Two joints of a robot's wrist are each driven by a toothed belt, 6 mm wide with 3 mm HTD pitch, and each needs this wheel on its reducer's hollow input shaft. It must have 40 teeth. The shaft ends in a seat of 32 mm diameter, on which the wheel centres over 2 mm, with six M3 threads on a 25.5 mm circle. A 15 mm cable sleeve, which doesn't spin, passes through one of the two wheels, and a separate shaft with an 11 mm spacer through the other. No screw head may stand out of the wheel's free end, since another pulley runs close to it. The input carries about 0.6 N m at peak, with the reducer's losses, and turns at up to 2,550 rpm. That makes 3,000 wheels a year.

At 0.6 N m the belt pulls with only 0.6 ÷ 0.0191 = 31 N, so aluminium is strong enough and keeps the spinning mass low. The wheel is turned from 6061 bar, its 40 grooves are milled, and it is hard anodised against wear by the belt.

It is 9 mm wide. A 1.2 mm flange on the reducer's side leaves 7.8 mm of teeth for the 6 mm belt. The free end has no flange, so the belt slides on from there.

A 2 mm recess centres the wheel on the shaft's 32 mm seat. From the free end, a well 3.2 mm deep takes the 3 mm screw heads. Between recess and well remains a 3.8 mm web, which the six screws clamp. The well is also 32 mm wide, which leaves 1.4 mm of metal under the tooth roots. The 17 mm bore clears the cable sleeve by 1 mm all round.

CAD program (CadQuery, mm):

```python
"""Wrist pulley."""

import math
import cadquery as cq


def polar(r, degrees, about=(0, 0)):
    return (about[0] + r * math.cos(math.radians(degrees)), about[1] + r * math.sin(math.radians(degrees)))


CLEAR = {3: 3.4, 4: 4.5, 5: 5.5, 8: 9}  # ISO 273 medium
end, end_pcd, unit_bore = 32, 25.5, 17
PULLEY_SCREWS = 6
pitch, width, large = 3, 6, 40  # HTD 3M
LAND = 0.38  # land under the pitch line
depth, root, round_off = 1.28, 0.9, 0.3  # HTD pulley groove: depth, root radius and tip radius
HTD_FLANK = 7  # each flank's angle
PULLEY_FLANGE = 1.2
PULLEY_PILOT = 2
PULLEY_WELL = 3.2

w = width + 3
tip = large * pitch / (2 * math.pi) - LAND
flange, bore, pilot, well = tip + 1.2, unit_bore / 2, end / 2, end_pcd / 2 + 3.25


def groove_form():
    """One side of the groove on +X: the centres of its root arc and of the arc that rounds its straight flank into the tooth's tip."""
    centre = (tip - depth + root, 0)
    beside = cq.Vector(*polar(root + round_off, HTD_FLANK + 90, centre))
    flank = cq.Vector(*polar(1, HTD_FLANK))
    along = beside.dot(flank)
    rise = math.sqrt(along ** 2 + (tip - round_off) ** 2 - beside.Length ** 2) - along
    corner = beside + flank * rise
    return centre, (corner.x, corner.y)


def pulley_teeth(plane):
    """The toothed outline."""
    centre, corner = groove_form()
    step = 360 / large
    crest = math.degrees(math.atan2(corner[1], corner[0]))
    upper = [polar(root, HTD_FLANK + 90, centre), *(polar(round_off, a, corner) for a in (HTD_FLANK - 90, -45, crest))]
    lower = [(x, -y) for x, y in upper[::-1]]
    tooth = [*lower, polar(root, 180, centre), *upper, polar(tip, step / 2), polar(tip, step - crest)]

    outline = plane.moveTo(*lower[0])
    for k in range(large):
        p = [polar(math.hypot(x, y), math.degrees(math.atan2(y, x)) + step * k) for x, y in tooth]
        outline = (
            outline.threePointArc(p[1], p[2])
            .lineTo(*p[3])
            .threePointArc(p[4], p[5])
            .lineTo(*p[6])
            .threePointArc(p[7], p[8])
            .threePointArc(p[9], p[10])
        )
    return outline.close()


teeth = pulley_teeth(cq.Workplane("XY", origin=(0, 0, PULLEY_FLANGE))).extrude(w - PULLEY_FLANGE)

inside = (
    cq.Workplane("XZ")
    .polyline([
        (0, 0), (pilot + 0.3, 0), (pilot, 0.3), (pilot, PULLEY_PILOT), (bore, PULLEY_PILOT),
        (bore, w - PULLEY_WELL), (well, w - PULLEY_WELL), (well, w), (0, w),
    ])
    .close()
    .revolve(360, (0, 0), (0, 1))
)

screws = (
    cq.Workplane("XY", origin=(0, 0, PULLEY_PILOT - 0.3))
    .polarArray(end_pcd / 2, 0, 360, PULLEY_SCREWS)
    .circle(CLEAR[3] / 2)
    .extrude(w - PULLEY_WELL - PULLEY_PILOT + 0.6)
)

result = (
    cq.Workplane("XY")
    .circle(flange)
    .extrude(PULLEY_FLANGE)
    .union(teeth)
    .cut(inside)
    .cut(screws)
)
```
